Each corner of a pallet lift has a screw jack that stands on a shelf welded to a cross wall. Please design that shelf.

Take the jack's upright axis as datum, with +x towards the robot's outside and +y towards the wall, whose face is at y 58.7. The jack has a 104 mm flange above a 72 mm spigot that passes down through the shelf. Four M6 screws hold it, on an 88 mm circle, on the x and y axes.

Two 6.35 mm gussets will stand on the shelf at x ±63. A thin wall wraps the outer corner, with an inner radius of 86 mm about (−2, −5). The same shelf must serve left and right.

The jack presses down with up to 5 kN when the pallet bears on two corners only. We need 160 a year, for dry indoor use.

The load hangs 58.7 mm from the wall, which gives 5000 x 58.7 = 293 N m at the weld. A plate 136 wide and 12.7 thick sees 80 MPa there even without its gussets, well within S355. The thickness also gives the M6 screws a long thread, so no nuts are needed below.

The width of 136 carries both gussets, with the jack's flange between them. The front edge reaches 56 mm from the axis, 4 mm beyond the flange.

A square front corner would lie 86.6 mm from the centre of the wrapped wall and touch it. A 16 mm radius leaves over 5 mm. Both corners have it, so one shelf fits either side.

It is laser-cut. The bore is 72.6, loose on the spigot, because the screws position the jack. Their threads are drilled and tapped after welding.

The part in CadQuery (millimetres):

```python
"""Jack shelf."""

import cadquery as cq

PLATE = 6.35
THICK = 12.7
LOOSE = 0.6
AXLE_Y = 525
BAY = 135
OUTER_Y = AXLE_Y + BAY
POST_Y = 725
SHELF_W = 136
SHELF_BORE = 72
JACK_D = 104
JACK_CIRCLE = 88

SHELF_BACK = POST_Y - OUTER_Y - PLATE


def make_jack_shelf():
    front = -JACK_D / 2 - 4
    return (
        cq.Workplane("XY", origin=(0, front, 0))
        .box(SHELF_W, SHELF_BACK - front, THICK, centered=(True, False, False))
        .edges("|Z")
        .edges("<Y")
        .fillet(16)
        .faces(">Z")
        .workplane(origin=(0, 0, 0))
        .hole(SHELF_BORE + LOOSE)
        .polarArray(JACK_CIRCLE / 2, 0, 360, 4)
        .hole(6)
    )


result = make_jack_shelf()
```
